A control cabinet in a dusty packing room, wiped down damp every day, needs a seal on the inner face of its door. The door measures 920 x 542 mm over its edges. When it shuts, a rectangular steel rim 3 mm thick comes toward it; the middle of the rim's edge runs 28.5 mm in from the door's edges all round, and it stops 7 mm from the door's inner face. Hinge parts take up the outermost 8 mm, and the lock's body begins 67 mm from the free edge. Its tongue reaches out to 22 mm from that edge, but 28 mm off the inner face. The yearly need is 25.

The seal must meet a thin rim all the way round, even if the door hangs a little out of place. I make it one closed frame of soft closed-cell EPDM foam, glued to the door, so there are no butt joints for water to find. Open-cell foam would soak it up.

It is 10 mm thick. The rim stops at 7 mm, so it presses in 3 mm, or 30 %.

The band is 22 mm wide, from 18 to 40 mm inside the door's edges. That leaves 9 mm of foam outside the rim and 10 mm inside it for a door that sits off centre, and it stays clear of hinges and lock; the lock's tongue passes 18 mm above the free foam. The frame measures 884 x 506 mm outside and 840 x 462 mm inside, with 4 mm corner radii.

Laser cutting follows this outline without a die, which suits 25 a year.

The part in build123d (millimetres):

```python
"""Left gasket. x runs from the door's hinge edge, y from its inner face toward the cabinet; the door's lower edge lies at z = 115."""

from build123d import *

GASKET_T = 10
CAB_DOOR_W = (920, 965)
CAB_DOOR_Z = (115, 657)
OPENING_IN = 30
X, Y, Z, CUT = Vector(1, 0, 0), Vector(0, 1, 0), Vector(0, 0, 1), Mode.SUBTRACT


def across(axis, level):
    return {"X": Plane.YZ.offset(level), "Y": Plane.XZ.offset(-level), "Z": Plane.XY.offset(level)}[axis]


def pad(axis, sketch, start, end, mode=Mode.ADD):
    extrude(sketch, amount=end - start, dir={"X": X, "Y": Y, "Z": Z}[axis], mode=mode)


def slab(axis, corners, start, end, mode=Mode.ADD):
    """An outline through corners (u, v) or (u, v, radius)."""
    with BuildSketch(across(axis, start)) as sketch:
        with BuildLine():
            Polyline(*[c[:2] for c in corners], close=True)
        make_face()
        for u, v, radius in (c for c in corners if len(c) == 3):
            fillet(sketch.vertices().sort_by_distance((u, v, 0))[0], radius)
    pad(axis, sketch.sketch, start, end, mode)


def oblong(u0, u1, v0, v1, radius=None):
    return [(u, v, radius) if radius else (u, v) for u, v in ((u0, v0), (u1, v0), (u1, v1), (u0, v1))]


def door_gasket(width):
    """A foam frame on the door's inner face; the cabinet's collar presses 3 of its 10."""
    for inset, mode in ((OPENING_IN - 12, Mode.ADD), (OPENING_IN + 10, CUT)):
        slab("Y", oblong(inset, width - inset, CAB_DOOR_Z[0] + inset, CAB_DOOR_Z[1] - inset, 4), 0, GASKET_T, mode)


with BuildPart() as piece:
    door_gasket(CAB_DOOR_W[0])

result = piece.part
```
